- Part of a robot's carton clamp: bridges from the gripper plate to the fixed jaw and takes the clamping force.
- Datum: tool axis, z up, y toward the fixed jaw.
- Gripper plate: edge at y = 111, top at z = 3. The finished frame drops over it and needs 1.5 mm of room.
- Wrist: as the tool turns, its screw heads pass over the frame at z = 32, 105 to 118 mm from the tool axis.
- Two side plates, screwed to the gripper plate's ends, inner faces at x = ±206, from z = -70 to 36. The deck is joined to both for good.
- Two jaw panels bear on it at y = 272. Their M8 screws are at x = ±86.5 and ±124.5, z = -30, and at x = ±24 and ±187, z = -48.
- Clamping force: 880 N outward, centred at z = -228.
- Food plants, wet cleaning.
- 1,000 a year.

The jaw pulls far below the deck, so bending governs: 880 N x 0.229 m = 202 N m. On a plain 4 mm sheet 412 mm wide that would be about 183 MPa, close to the yield of stainless 304. So the shape has to help.

The sheet is laser cut and bent three times. From the gripper plate it runs out level, its top flush at z = 3, then turns down to z = -70 as a lip to which the jaw panels are screwed. A return at the lip's foot, 47 mm measured outside, stiffens it between the side plates. An upstand to z = 30 does the same for the edge beside the gripper plate, which it clears by 1.5 mm.

Both ends are welded to the side plates, which carry the whole moment to the gripper plate, 101 N m each: the deck itself doesn't touch that plate. Eight 9 mm holes in the lip take the panels' screws. The bends have a 6 mm inner radius, and the piece is brushed, then passivated after welding.

CAD program (OpenSCAD, mm):

```openscad
// Left deck. Origin and z are the brief's, but here x runs toward the fixed jaw, and y along the bends.

$fn = 96;
eps = 0.01;

CLEARANCE_8 = 9;
TRAY_WIDE = 412;
TRAY_LEFT = 272;
SIDE_THICK = 4;
SIDE_Z = [-70, 36];
PLATE_HALF = 111;
PLATE_Z = [-22, 3];
DECK_GAP = 1.5;

// Middle line of a bent strip, moved sideways by shift; radius is the middle line's.
function normal(heading) = [-sin(heading), cos(heading)];
function bend(a, b, c, radius, shift) =
    let (
        u = (b - a) / norm(b - a),
        v = (c - b) / norm(c - b),
        heading = atan2(u.y, u.x),
        turn = atan2(cross(u, v), u * v),
        r = sign(turn) * radius,
        centre = b - u * radius * tan(abs(turn) / 2) + r * normal(heading),
        steps = $fn / 4
    )
    [for (k = [0:steps]) centre + (shift - r) * normal(heading + turn * k / steps)];
function end_point(p, a, b, shift) = p + shift * normal(atan2(b.y - a.y, b.x - a.x));
function strip_side(path, radius, shift) =
    let (n = len(path))
    concat(
        [end_point(path[0], path[0], path[1], shift)],
        [for (i = [1:n - 2]) each bend(path[i - 1], path[i], path[i + 1], radius, shift)],
        [end_point(path[n - 1], path[n - 2], path[n - 1], shift)]
    );

// Rounds the two corners of a strip's end; from and to are the end and the next corner of its path.
module end_corners(from, to, thick, wide, r) {
    translate([from.x, 0, from.y])
        rotate([0, -atan2(to.y - from.y, to.x - from.x), 0])
            linear_extrude(thick + 2 * eps, center = true)
                for (side = [0, 1])
                    mirror([0, side])
                        translate([0, wide / 2])
                            difference() {
                                translate([-eps, -r]) square(r + eps);
                                translate([r, -r]) circle(r);
                            }
}

// A strip bent along y. path: the corners of its middle line in x, z.
module folded(thick, wide, path, end_radius = 2) {
    radius = thick < 3 ? thick : 1.5 * thick;
    left = strip_side(path, radius + thick / 2, thick / 2);
    right = strip_side(path, radius + thick / 2, -thick / 2);
    n = len(path);
    difference() {
        rotate([90, 0, 0])
            linear_extrude(wide, center = true)
                polygon(concat(left, [for (i = [len(right) - 1:-1:0]) right[i]]));
        end_corners(path[0], path[1], thick, wide, end_radius);
        end_corners(path[n - 1], path[n - 2], thick, wide, end_radius);
    }
}

DECK = 4;
PANEL = 4;
PANEL_GAP = 2;
DECK_RETURN = 45;
DECK_Z = PLATE_Z[1] - DECK / 2;
DECK_EDGE = PLATE_HALF + DECK_GAP;
LIP_Y = TRAY_LEFT - DECK / 2;
LIP_Z = SIDE_Z[0] + DECK / 2;
PANEL_XS = [for (side = [-1, 1]) side * (TRAY_WIDE + 2 * SIDE_THICK + PANEL_GAP) / 4];
PANEL_HALF = PANEL_XS[1] - (PANEL_GAP + PANEL) / 2;
JAW_ROWS = [-30, -48];
UPPER_SCREW_X = 19;
RIB_SCREW_IN = 21;

function panel_screws(half, rows) =
    [for (i = [0, 1], side = [-1, 1]) [side * [UPPER_SCREW_X, half - RIB_SCREW_IN][i], rows[i]]];

FIXED_SCREWS = [for (x = PANEL_XS, screw = panel_screws(PANEL_HALF, JAW_ROWS)) [x + screw[0], screw[1]]];

module left_deck() {
    difference() {
        folded(DECK, TRAY_WIDE, [
            [DECK_EDGE + DECK / 2, 30],
            [DECK_EDGE + DECK / 2, DECK_Z],
            [LIP_Y, DECK_Z],
            [LIP_Y, LIP_Z],
            [LIP_Y - DECK_RETURN, LIP_Z]
        ]);
        for (screw = FIXED_SCREWS)
            translate([LIP_Y, screw[0], screw[1]])
                rotate([0, 90, 0])
                    cylinder(d = CLEARANCE_8, h = DECK + 2 * eps, center = true);
    }
}

left_deck();
```
